This piece carries the motor of a force-feedback exoskeleton's shoulder drive and joins it to a strain wave reducer; 24 are needed a year. Heights count from the motor-side face of the reducer's fixed ring, which is 60 mm across, stands 3 mm out of a 74 mm gear housing and has twelve 3.5 mm holes on a 54 mm circle: the reducer's turning parts, up to 43 mm across, end at 0 and its 18.8 mm input hub at 4.6, two 6 x 12 x 4 rotor bearings stand from 6.6 to 14.6, a 50 mm stator from 12.1 to 26.1 with 46.8 mm windings 3.3 mm below it, a rotor with a 26 mm bore from 10.1 to 28.1, and a 68 mm cap, with a 50 x 1 mm spigot and six M2 holes on a 64 mm circle, sits at 31.1. The output peaks at 34 N m through 100 to 1, the stator's heat must leave through this piece, and the stator must come out for service.

Heat and a removable stator settle the main bore: 50.04 mm, for a sliding fit in heat paste, with three radial M3 set screws. They hold only 34 / 100 = 0.34 N m plus the reducer's losses. I turn the piece from 7075-T6 aluminium, which conducts well and holds fine threads.

The reducer ring enters a 2.8 mm deep recess, which centres the motor on it. That leaves 0.2 mm to the gear housing, so the screws clamp the ring and not the two housings.

The screws' 5.5 mm heads reach in to a radius of 24.25 mm, just under the stator. Twelve milled pockets, 6.4 mm wide, let them down to a 4.6 mm floor and leave 3.8 mm of outer wall. Between the pockets a ledge carries the stator.

Both bearings share one 12.02 mm bore in a 24 mm boss, so they are in line. The annular room round the boss, out to 47.6 mm, takes the lower windings.

CAD program (build123d, mm):

```python
"""Shoulder motor housing. The brief's zero, the motor-side face of the reducer's ring, lies at z = 43.9 here; +Z points to the cap."""

import math
from collections import namedtuple
from build123d import *

UPPER_ARM, FOREARM = 265, 245  # shoulder to elbow, elbow to ring
Gear = namedtuple("Gear", "d width pcd screws length teeth boss bolts proud hub shaft")
SIZE_14, SIZE_17 = Gear(50, 6, 44, 6, 28.5, 35.56, 23, 17, 4, 14.6, 6), Gear(60, 6.5, 54, 12, 32.5, 43.18, 27.2, 19, 4.6, 18.8, 8)
Drum = namedtuple("Drum", "name body motor cover lug_z gear stack rated peak")  # stack: the stator's length; torques in N m
SHOULDER = Drum("Shoulder", 74, 68, 84, 16, SIZE_17, 14, 24, 34)
ROLL = Drum("Roll", 58, 58, 0, 0, SIZE_14, 8, 7.8, 28)
FIT, LEAD_IN = 0.02, 0.4  # play of a pilot, and its chamfer
LUG_R = 52
FOOT_R = 44
ROLL_FLANGE, SLIDE_PLAY = 4, 0.1  # the roll unit slides in its tube until the mouth is pinched
CUP_Z = 20
SPLINE_SEAT = 3.5
MOTOR_TOP, MOTOR_FLOOR = 75, 48.5
BALL_OD, BALL_B, BALL_Z = 12, 4, 50.5  # its two ball bearings
STATOR_D = 50
STATOR_TOP = 70
STATOR_ROOM = 47.6
STATOR_SCREW_Z = 66
CAP_RIM = 2
TUBE_ID = 58
UPPER_SLIDE, FORE_SLIDE = (0, 26), (-20, 10)  # how much longer each link can be set
GUIDE_Z, GUIDE_DOG, KEYWAY, KEYWAY_DEPTH = -121, (3.5, 1.5), 3.6, 1.8  # the dog point of a screw in each tube runs in a closed keyway
PITCH = {1.6: 0.35, 2: 0.4, 2.5: 0.45, 3: 0.5, 4: 0.7, 5: 0.8, 6: 1, 8: 1.25}  # ISO coarse threads
CLEAR = {1.6: 1.8, 2: 2.4, 2.5: 2.9, 3: 3.4, 4: 4.5, 5: 5.5, 6: 6.6, 8: 9}
X, Y, Z, HERE, CUT = Vector(1, 0, 0), Vector(0, 1, 0), Vector(0, 0, 1), Location(), Mode.SUBTRACT


def polar(r, angle, *z):
    return (r * math.cos(math.radians(angle)), r * math.sin(math.radians(angle)), *z)


def circle_of(pcd, z, count=6, start=30):
    return [polar(pcd / 2, start + 360 * k / count, z) for k in range(count)]


def frame(origin, x_dir, z_dir):
    return Plane(Vector(origin), Vector(x_dir), Vector(z_dir)).location


def facing(origin, z_dir):
    return Plane(Vector(origin), z_dir=Vector(z_dir)).location


def chamfered(profile):
    """A turned profile of (r, z) points; a third number breaks that corner."""
    out = []
    for before, p, after in zip([profile[-1], *profile], profile, [*profile[1:], profile[0]]):
        steps = [(q, p[2] / math.dist(p[:2], q[:2])) for q in (before, after)] if len(p) > 2 else [(p, 0)]
        out += [(p[0] + (q[0] - p[0]) * t, p[1] + (q[1] - p[1]) * t) for q, t in steps]
    return out


def outline(points):
    """A polygon; a third number rounds that corner."""
    with BuildSketch() as shape:
        Polygon(*[p[:2] for p in points], align=None)
        for p in points:
            if len(p) > 2 and p[2]:
                fillet(shape.vertices().sort_by_distance((*p[:2], 0))[0], p[2])
    return shape.sketch


def raised(sketch, lo, hi, at=HERE, mode=Mode.ADD):
    extrude(at * Pos(0, 0, lo) * sketch, amount=hi - lo, dir=Plane(at).z_dir, mode=mode)


def prism(points, lo, hi, at=HERE, mode=Mode.ADD):
    raised(outline(points), lo, hi, at, mode)


def block(x, y, z, corner=0, at=HERE, mode=Mode.ADD):
    prism([(x[0], y[0], corner), (x[1], y[0], corner), (x[1], y[1], corner), (x[0], y[1], corner)], min(z), max(z), at, mode)


def span(width, middle=0):
    return (middle - width / 2, middle + width / 2)


def turned(profile, at=HERE, mode=Mode.ADD):
    revolve(at * Plane.XZ.location * outline(chamfered(profile)), Axis(at.position, Plane(at).z_dir), mode=mode)


def disc(d, lo, hi, at=HERE, mode=Mode.ADD, bore=0):
    turned([(bore / 2, lo), (d / 2, lo), (d / 2, hi), (bore / 2, hi)], at, mode)


SIDE = frame((0, 0, 0), Y, X)
Drilling = namedtuple("Drilling", "kind d at along depth")


def holes(kind, d, spots, along, depth):
    """kind: drill, ream or thread go through; flat is a counterbore, sink a blind drilling, tap a blind thread, dowel a blind reamed hole."""
    return [Drilling(kind, d, Vector(spot), along, depth) for spot in spots]


def drilled(piece, *groups):
    """Cuts the holes. The piece keeps their list, and its shape before them, for its programs."""
    every, tools, undrilled = [hole for group in groups for hole in group], [], piece.part
    for kind, d, at, along, depth in every:
        r, tip = d / 2, [(0, depth)]
        if kind == "sink":
            tip = [(0, depth + 0.364 * r)]
        if kind == "dowel":
            tip = [(r - 0.1, depth), (r - 0.1, depth + 0.6), (0, depth + 0.6 + 0.364 * (r - 0.1))]
        if kind == "tap":
            core, deep = (d - PITCH[d]) / 2, depth + 2 * PITCH[d]
            tip = [(core, depth), (core, deep), (0, deep + 0.364 * core)]
        with BuildPart() as tool:
            turned([(0, 0), (r, 0), (r, depth), *tip], facing(at, along))
        tools.append(tool.part)
    add(tools, mode=CUT)
    part = piece.part
    part.holes, part.undrilled = every, undrilled
    return part


def cup_depth(gear):
    return gear.length - gear.proud - gear.width


def rise(drum):
    return drum.gear.length - SIZE_14.length


def spline_z(drum):
    return CUP_Z + cup_depth(drum.gear)


def spline_spots(drum, z):
    return circle_of(drum.gear.pcd, z, drum.gear.screws, 180 / drum.gear.screws)


BALL_TOP, STATOR_SCREWS = BALL_Z + 2 * BALL_B, (60, 180, 300)
ROLL_Z = FOOT_R + ROLL_FLANGE - UPPER_ARM  # the roll unit's output face, from the flexion axis
UPPER_KEYWAY, FORE_KEYWAY = [[GUIDE_Z - LUG_R - z + longer for longer in slide] for z, slide in ((ROLL_Z, UPPER_SLIDE), (-FOREARM, FORE_SLIDE))]


def keyway(ends, floor):
    """On the +X side of a unit that slides in a link tube. It ends where the guide screw's point does."""
    with BuildSketch() as slot:
        with Locations((0, sum(ends) / 2)):
            SlotOverall(ends[1] - ends[0] + GUIDE_DOG[0] + 0.1, KEYWAY, rotation=90)
    raised(slot.sketch, floor, TUBE_ID / 2, SIDE, CUT)


def spline_top(drum):
    """Like all heights of the motor's side, it counts from the drum's rise."""
    return spline_z(drum) + drum.gear.width - rise(drum)


def motor_housing_profile(drum):
    """The roll drive's slim housing, which this program can also draw, slides in a link tube."""
    gear, r, stator = drum.gear, drum.motor / 2 - (FIT if drum is SHOULDER else SLIDE_PLAY / 2), STATOR_TOP - drum.stack
    lo, seat, teeth = spline_z(drum) + SPLINE_SEAT + 0.2 - rise(drum), spline_top(drum), round(gear.teeth / 2, 1)
    floor = [(STATOR_D / 2 + FIT, stator), (STATOR_ROOM / 2, stator), (STATOR_ROOM / 2, BALL_TOP)] if stator > BALL_TOP else [(STATOR_D / 2 + FIT, BALL_TOP)]
    return [(gear.d / 2, lo, LEAD_IN), (r, lo, 0.5), (r, MOTOR_TOP, 0.5), (STATOR_D / 2 + FIT, MOTOR_TOP, LEAD_IN), *floor,
            (BALL_OD / 2 + FIT / 2, BALL_TOP, LEAD_IN), (BALL_OD / 2 + FIT / 2, BALL_Z), (BALL_OD / 2 - 1, BALL_Z), (BALL_OD / 2 - 1, BALL_Z - 1.3),
            (gear.hub / 2 + 0.7, BALL_Z - 1.3), (gear.hub / 2 + 0.7, seat + 0.7), (teeth, seat + 0.7), (teeth, seat), (gear.d / 2, seat)]


def cap_spots(drum, z):
    return circle_of(drum.motor - 2 * CAP_RIM, z)


def make_motor_housing(drum):
    boss, stator = round(drum.gear.hub + 5.2), STATOR_TOP - drum.stack
    with BuildPart() as housing:
        turned(motor_housing_profile(drum))
        disc(STATOR_ROOM, MOTOR_FLOOR, BALL_TOP, mode=CUT, bore=boss)  # room for the end windings
        if drum is SHOULDER:  # the long stator's seat, and pockets beside it for the spline's screws
            disc(STATOR_D + 2 * FIT, stator, BALL_TOP, mode=CUT, bore=boss)
            for k in range(drum.gear.screws):
                block((STATOR_ROOM / 2 - 3, drum.gear.pcd / 2 + 3.2), span(6.4), (MOTOR_FLOOR, MOTOR_TOP), 3.1, Rot(0, 0, (k + 0.5) * 360 / drum.gear.screws), CUT)
        if drum is ROLL:
            keyway(UPPER_KEYWAY, TUBE_ID / 2 - KEYWAY_DEPTH)
        radial = [holes("thread", 3, [polar(drum.motor / 2, a, STATOR_SCREW_Z)], Vector(polar(-1, a)), (drum.motor - STATOR_D) / 2 + 0.2) for a in STATOR_SCREWS]
        return drilled(housing, holes("flat", 5.8, [] if drum is SHOULDER else spline_spots(drum, stator), -Z, stator - MOTOR_FLOOR),
                       holes("drill", CLEAR[3], spline_spots(drum, MOTOR_FLOOR), -Z, MOTOR_FLOOR - spline_top(drum)), holes("tap", 2, cap_spots(drum, MOTOR_TOP), -Z, 6), *radial)


result = make_motor_housing(SHOULDER)
```
